In a treadmill's eddy-current brake, a ribbed belt with eight PJ ribs drives this pulley from a 158 mm wheel, 3.95 times as fast, and the pulley spins the brake disc at about 3,800 rpm when the runner does 10 km/h. It runs on two 6201 bearings (12 x 32 x 10 mm) whose outer faces are 48 mm apart; measured from the inboard one, the belt's middle is at 37 mm, and the 4 mm disc lies from 15 to 19 mm, centred on a 42.3 mm bore and held by three M6 screws on a 57 mm circle. Braking takes about 1 Nm, the disc can run 90 K above the room, and 2,000 pulleys are needed a year.

Heat decides the material. The bearing seats are bored 31.98 mm for 32 mm rings. An aluminium hub 60 K warmer would outgrow the steel ring by about 32 x 60 x 10 millionths = 0.02 mm, which is all of that grip. Free-cutting steel grows with the ring, and at this size it is quickly turned from bar.

The ratio sets the rim at 158 / 3.95 = 40 mm. Under the 2.2 mm grooves, 1.8 mm of metal remains over the outboard seat.

The disc slides on from inboard over a 42 mm spigot and rests against a flange of 70 mm diameter, 6 mm thick, which has the three M6 threads. Between the seats the bore narrows to 27 mm, so that each outer ring has a shoulder to be pressed against. The flange holes are drilled and tapped in a jig.

CAD program (CadQuery, mm):

```python
"""Disc pulley."""

import cadquery as cq

PULLEY_L = 48
BELT2_Z = 37
SMALL_D = 40
RIBS, RIB_PITCH, RIB_DEPTH, RIB_TOP, RIB_ROOT = 8, 2.34, 2.2, 2, 0.4  # ribbed belt section PJ
PULLEY_BEARING = (12, 32, 10)  # 6201
SEAT_FIT = PULLEY_BEARING[1] - 0.02
SEAT_L = PULLEY_BEARING[2]
SEAT_SHOULDER = 27
DISC_T = 4
DISC_Z = 15
DISC_BORE = 42
DISC_FLANGE = 70
DISC_FLANGE_T = 6
DISC_PCD = 57


def turned(profile):
    """A profile of (radius, z), revolved about Z."""
    return cq.Workplane("XZ").polyline(profile).close().revolve(360, (0, 0), (0, 1))


def groove_places(z):
    return [z + (i - (RIBS - 1) / 2) * RIB_PITCH for i in range(RIBS)]


def grooves(diameter, z):
    """The outline of a pulley's rim, centred on z."""
    r = diameter / 2
    return [p for c in groove_places(z) for p in ((r, c - RIB_TOP / 2), (r - RIB_DEPTH, c - RIB_ROOT / 2), (r - RIB_DEPTH, c + RIB_ROOT / 2), (r, c + RIB_TOP / 2))]


def bearing_seats():
    """A pulley's bore from its far end back: a seat at each end, with shoulders between."""
    seat, shoulder = SEAT_FIT / 2, SEAT_SHOULDER / 2
    return [(seat, PULLEY_L), (seat, PULLEY_L - SEAT_L), (shoulder, PULLEY_L - SEAT_L), (shoulder, SEAT_L), (seat, SEAT_L), (seat, 0)]


FLANGE_Z = DISC_Z + DISC_T


def disc_pulley_holes():
    return (
        cq.Workplane("XY", origin=(0, 0, FLANGE_Z))
        .polarArray(DISC_PCD / 2, 0, 360, 3)
        .circle(6 / 2)  # M6
        .extrude(DISC_FLANGE_T)
    )


small, spigot, top = SMALL_D / 2, DISC_BORE / 2, FLANGE_Z + DISC_FLANGE_T
pulley = turned([(spigot, 0), (spigot, FLANGE_Z), (DISC_FLANGE / 2, FLANGE_Z), (DISC_FLANGE / 2, top), (small, top),
                 *grooves(SMALL_D, BELT2_Z), (small, PULLEY_L), *bearing_seats()])

result = pulley.cut(disc_pulley_holes())
```
